Job: close five sensor housings from above and tie them into one stiff head, on a walking rover used indoors. We build 20 rovers a year, with one of these on each.

The housings stand on an arc. Their axes meet at one centre, our datum, and point 0, ±31 and ±62° from straight ahead. Each is a wedge with a flat open top, from 33 to 52.5 mm out from the centre; the flat face of the lens frame in front of it is 54 mm out. Each has two pilot holes for 2.2 mm tapping screws, 9.7 mm to either side of its axis and 46 mm out. Leads run down through the middle of the arc, and students want to see and reach them. The plate carries no load except a hand. Room above is free up to 10 mm.

Nothing here needs depth, so the part is a flat blank of 0.5 mm 5052-H32, laser-cut without bends. The housings' walls support it all round, and ten screws hold it, two to each housing. That fixes the angle between the sensors.

The outline follows the five facets: straight edges 54 mm out, flush with the lens frames, and 33 mm out at the back, flush with the housings. A full disc would also cover the leads in the middle, so the plate stays an arc, 21 mm from front to back and about 109 mm across. The screw holes are 2.4 mm, 8 mm from the front edge. Corners are rounded to 1 mm, because hands reach past them.

The part in CadQuery (millimetres):

```python
"""Head plate."""

import math
import cadquery as cq

SIDES = (-1, 1)
THIN = 0.5
CLEAR = {1.7: 1.9, 2: 2.2, 2.2: 2.4, 2.5: 2.9}  # clearance hole for each screw
HEAD_STEP = 31
HEAD_FRONT = 54
HEAD_BACK = 33
HEAD_ANGLES = [HEAD_STEP * k for k in range(-2, 3)]
HEAD_SPREAD = math.tan(math.radians(HEAD_STEP / 2))
HEAD_SCREW_X, HEAD_SCREW_R = 9.7, 46


def head_point(angle, x, r):
    """A point of the sensor that looks along angle, from the head's centre."""
    a = math.radians(angle)
    return (r * math.sin(a) + x * math.cos(a), x * math.sin(a) - r * math.cos(a))


def head_arc(r):
    """The corners of the five facets at radius r, from right to left."""
    return [head_point(HEAD_ANGLES[0], -r * HEAD_SPREAD, r), *[head_point(a, r * HEAD_SPREAD, r) for a in HEAD_ANGLES]]


HEAD_SCREWS = [head_point(a, side * HEAD_SCREW_X, HEAD_SCREW_R) for a in HEAD_ANGLES for side in SIDES]

plate = (
    cq.Workplane("XY")
    .polyline([*head_arc(HEAD_FRONT), *head_arc(HEAD_BACK)[::-1]])
    .close()
    .extrude(THIN)
    .edges("|Z")
    .fillet(1)
    .faces(">Z")
    .workplane(origin=(0, 0, 0))
    .pushPoints(HEAD_SCREWS)
    .hole(CLEAR[2.2])
)

result = plate
```
